We need a removable lid over the electronics bay of an inspection drone. Take the middle of its flat seat as datum, z away from the body.

The seat is 92 x 110 mm, and the opening in it is 78 x 96 mm with 14 mm corners. A foam seal 4 mm wide and 1.5 mm thick runs round the opening and should be squeezed to 1 mm. Four threaded M2.5 inserts wait at x ±42, y ±51; the screws are 6 mm long with 4.7 mm heads. The flight controller below rises up to 1.2 mm above the seat plane near the middle.

The lid sees showers, sun and the propellers' wash, but no structural load. Customers open it for service. We build 200 a year.

The lid has to press a seal evenly and clear the controller, and little else. PA12 printed from powder suits the number and needs no tool.

- The rim is 3.5 mm thick and rests directly on the seat. A recess 1 mm deep sets the seal's squeeze, so tightening the screws cannot crush it.
- The screws stand in the corners outside the recess, so water that runs in along them stays outside the seal. Their heads sink into 5.2 mm pockets with 2 mm of nylon beneath.
- The middle rises to 9 mm as a sloping crown with a roof 1.8 mm thick. That shape is stiffer than a flat sheet and sheds water.
- A cross of ribs stiffens the crown from inside. It ends 3.5 mm above the seat, more than 2 mm clear of the controller.

CAD program (CadQuery, mm):

```python
"""Hatch."""

import cadquery as cq

WALL = 1.5
HATCH_W, HATCH_L, HATCH_RIM, HATCH_H = 94, 112, 3.5, 9
CROWN_W, CROWN_FRONT, CROWN_BACK = 67, -18, 38
OPENING_W, OPENING_L, OPENING_R = 78, 96, 14
GASKET_W = 4
GASKET_GAP = 1
HATCH_SCREWS = [(x, y) for x in (-42, 42) for y in (-51, 51)]
M25_CLEAR = 2.9
UP = (True, True, False)


def both_sides(half):
    return half + [(-x, y) for x, y in reversed(half)]


def rounded(width, length, radius):
    return cq.Sketch().rect(width, length).vertices().fillet(radius)


def crown(inset):
    """The two outlines between which the hatch slopes."""
    low = rounded(HATCH_W - 1.5 - 10 * inset, HATCH_L - 1.5 - 10 * inset, 4.3 + 6.5 * inset)
    high = rounded(CROWN_W - 2 * inset, CROWN_BACK - CROWN_FRONT - 2 * inset, 4)
    return [
        low.moved(cq.Location(cq.Vector(0, 0, HATCH_RIM - inset))),
        high.moved(cq.Location(cq.Vector(0, (CROWN_FRONT + CROWN_BACK) / 2, HATCH_H - inset * 1.2))),
    ]


run, rise = CROWN_FRONT + HATCH_L / 2 - 0.75, HATCH_H - HATCH_RIM
slope = cq.Plane(
    origin=(0, CROWN_FRONT - run / 2, HATCH_RIM + rise / 2),
    xDir=(1, 0, 0),
    normal=(0, -rise, run),
)

middle = (0, (CROWN_FRONT + CROWN_BACK) / 2, HATCH_RIM)
room = (
    cq.Workplane("XY")
    .placeSketch(*crown(WALL))
    .loft(ruled=True)
    .union(cq.Workplane("XY").placeSketch(crown(WALL)[0]).extrude(-HATCH_RIM))
    # a cross of ribs
    .cut(cq.Workplane("XY", origin=middle).box(HATCH_W, WALL, HATCH_H, centered=UP))
    .cut(cq.Workplane("XY", origin=middle).box(WALL, 2 * HATCH_L, HATCH_H, centered=UP))
)

recess = (
    cq.Workplane(slope)
    .polyline(both_sides([(36, -9), (29, 14)]))
    .close()
    .extrude(0.5, both=True)
)
gasket = (
    cq.Workplane("XY")
    .placeSketch(rounded(OPENING_W + 2 * GASKET_W + 2, OPENING_L + 2 * GASKET_W + 2, OPENING_R + GASKET_W + 1))
    .extrude(GASKET_GAP)
)

hatch = (
    cq.Workplane("XY")
    .placeSketch(rounded(HATCH_W, HATCH_L, 5))
    .extrude(HATCH_RIM)
    .faces(">Z")
    .edges()
    .chamfer(0.6)
    .union(cq.Workplane("XY").placeSketch(*crown(0)).loft(ruled=True))
    .cut(recess)
    .cut(room)
    .cut(gasket)
    .copyWorkplane(cq.Workplane("XY", origin=(0, 0, HATCH_H)))
    .pushPoints(HATCH_SCREWS)
    .cboreHole(M25_CLEAR, 2 * 2.6, HATCH_H - 2)
)

result = hatch
```
